- Supports the rear end of one side of a small gantry machine and holds the stepper that drives that side's belt.
- Datum: the floor point below the rear ends of two 20 x 20 mm slotted bars, one above the other, with axes 130 and 200 mm up. The lower bar has an M5 thread in its end; the upper takes M5 slot nuts.
- Motor: NEMA 17, 40 mm long, shaft upward, 28 mm behind the datum. Its pulley, 16 mm across, is fitted beforehand; the belt runs 200 mm up, 20 mm above the motor's face. The strands pass 6 to 7.5 mm either side of the bar's middle.
- Below: a foot with a flat top 49 mm up, an M5 screw from beneath at 12 mm behind the datum and an 8 mm peg at 38 mm.
- A carriage on the upper bar needs the bar free from 21 mm ahead of the datum.
- Belt pull on the shaft: up to 170 N forward. The motor runs warm for hours.
- 200 a year.

The motor arrives with its pulley on, so a closed hole would have to pass both. I fork the top instead: a 20 mm slot, open to the rear, lets shaft and pulley slide in. The prongs are 11 mm thick and 40 mm high. The motor hangs under a 6 mm seat, its four screws reached from above. The belt acts 20 mm above the motor's face, so it tips the motor with 170 x 20 = 3,400 N mm; over the 31 mm hole spacing that is 110 N, shared by two screws.

The upper bar enters a socket 21 mm deep and bears on its end wall, so belt pull presses leg and bar together. The lower bar sits 24 mm deep and is drawn home by its end screw. Both sockets have 0.3 mm of play at the sides and a chamfered mouth.

It is a PETG print, since a mould would not pay at 200 a year. Printed on its side, its layers lie in the plane of the belt's pull. A captive M5 nut takes the foot's screw.

CAD program (CadQuery, mm):

```python
"""Rear leg. Its origin lies on the floor under the bars' ends; the Y motor hangs under its forked top."""

import math

import cadquery as cq

BAR, BAR_LENGTH = 20, 600  # 2020 V-slot profile, slot 6
FACE, END = BAR / 2, BAR_LENGTH / 2
Z_LOWER = 130
Z_UPPER = 200
PLAY, LEAD_IN = 0.3, 0.8  # a side, round a bar in its printed socket; the chamfer at the socket's mouth
SOCKET = 21  # how far a leg reaches along the upper bar
Z_FOOT, Z_SILL, Z_LEG = 49, 58, 220
SEAT = 7  # wall under the head of an M5 x 12 that goes into a slot nut
REAR_LEG_HALF, REAR_FOOT_SCREW, REAR_FOOT_KEY = 21, 12, 38
NEMA17 = dict(side=42.3, holes=31, thread=3, depth=4.5)  # NEMA 17 motor face
PILOT_D = 22
MOTOR_PLATE = 6
PULLEY_OUT = 20
Y_MOTOR_OUT = 28
CLEAR = {2.2: 2.4, 2.5: 2.9, 2.9: 3.2, 3: 3.4, 5: 5.5}
HEAD_ROOM = {2.5: 5.2, 3: 6.4, 5: 10.2}
NUT = {3: (5.5, 2.4), 5: (8, 4.7)}  # ISO 4032: across flats, height
REAR = (0, 1, 0)
UP = (0, 0, 1)
BOTH = (-1, 1)


def span(half, middle=0):
    return middle - half, middle + half


def block(xs, ys, zs):
    size = [abs(v[1] - v[0]) for v in (xs, ys, zs)]
    return cq.Workplane("XY").box(*size).translate(tuple(sum(v) / 2 for v in (xs, ys, zs)))


def socket_mouth(middle, way, high=BAR + PLAY):
    """The lead-in of a bar's socket."""
    return (
        cq.Workplane(cq.Plane(middle, UP, way))
        .rect(high + 2 * LEAD_IN, BAR + 2 * (PLAY + LEAD_IN))
        .extrude(LEAD_IN, taper=45)
    )


face = Z_UPPER - PULLEY_OUT
leg = (
    cq.Workplane("YZ")
    .polyline([(-14, Z_FOOT), (53, Z_FOOT), (53, 70), (MOTOR_PLATE, 120), (MOTOR_PLATE, face), (49, face),
               (49, Z_LEG), (-SOCKET, Z_LEG), (-SOCKET, 188), (-15, 182), (-15, 153), (-24, 145), (-24, 114), (-14, 102)])
    .close()
    .extrude(REAR_LEG_HALF, both=True)
    .edges(cq.selectors.NearestToPointSelector((0, 53, 70))).fillet(8)
    .edges(cq.selectors.NearestToPointSelector((0, MOTOR_PLATE, 120))).fillet(4)
    .edges(">Z and |X").fillet(2)
    .faces("<X or >X").edges().chamfer(1)
)
window = (
    cq.Workplane("YZ")
    .polyline([(-4, Z_SILL), (45, Z_SILL), (45, 67), (2, 112), (-4, 112)])
    .close()
    .extrude(REAR_LEG_HALF, both=True)
    .edges("|X").fillet(2)
)
leg = leg.cut(window)

leg = (
    leg.cut(block(span(FACE + PLAY), (-SOCKET, 0), (Z_UPPER - FACE - PLAY, Z_UPPER + FACE)))
    .cut(block(span(FACE + PLAY), (-END, 0), span(FACE + PLAY, Z_LOWER)))
    .cut(socket_mouth((0, -SOCKET, Z_UPPER - PLAY / 2), REAR))
    .cut(socket_mouth((0, -24, Z_LOWER), REAR, BAR + 2 * PLAY))
)
for side in BOTH:
    leg = leg.cut(
        cq.Workplane("YZ", origin=(side * 13, 0, 0))
        .polyline([(4, 189), (4, 209), (-8, 199)])
        .close()
        .extrude(side * (REAR_LEG_HALF - 13))
    )

radius = PILOT_D / 2 + 0.2
leg = (
    leg.cut(block(span(10), (Y_MOTOR_OUT - 11, 50), (face, Z_LEG)).edges("|Z and <Y").fillet(5))
    .cut(block(span(radius), (Y_MOTOR_OUT - radius, 50), (face, face + 2.5)).edges("|Z and <Y").fillet(radius - 0.1))
)

# The ways of a belt's two strands through the wall behind a bar's end.
for side in BOTH:
    leg = leg.cut(block((side * 4.6, side * 9), (0, Y_MOTOR_OUT), span(4, Z_UPPER)))

leg = (
    leg.copyWorkplane(cq.Workplane("XY", origin=(0, Y_MOTOR_OUT, Z_LEG)))
    .rarray(NEMA17["holes"], NEMA17["holes"], 2, 2)
    .cboreHole(CLEAR[3], HEAD_ROOM[3], Z_LEG - face - MOTOR_PLATE, Z_LEG - face)
    .copyWorkplane(cq.Workplane("XY", origin=(0, -FACE, Z_LEG)))
    .cboreHole(CLEAR[5], HEAD_ROOM[5], Z_LEG - (Z_UPPER + FACE + SEAT), Z_LEG - (Z_UPPER + FACE))
)
leg = (
    leg.cut(cq.Workplane("XZ", origin=(0, MOTOR_PLATE, Z_LOWER)).circle(CLEAR[5] / 2).extrude(MOTOR_PLATE))
    .cut(cq.Workplane("XY", origin=(0, REAR_FOOT_SCREW, Z_FOOT)).circle(CLEAR[5] / 2).extrude(Z_SILL - Z_FOOT))
    .cut(
        cq.Workplane("XY", origin=(0, REAR_FOOT_SCREW, Z_SILL))
        .polygon(6, (NUT[5][0] + 0.3) / math.cos(math.pi / 6))
        .extrude(-NUT[5][1])
    )
    .cut(cq.Workplane("XY", origin=(0, REAR_FOOT_KEY, Z_FOOT)).circle(8.4 / 2).extrude(4))
    # takes the tie of the motor's lead
    .cut(cq.Workplane("YZ", origin=(-REAR_LEG_HALF, -3, 162)).circle(5 / 2).extrude(2 * REAR_LEG_HALF))
)

result = leg
```
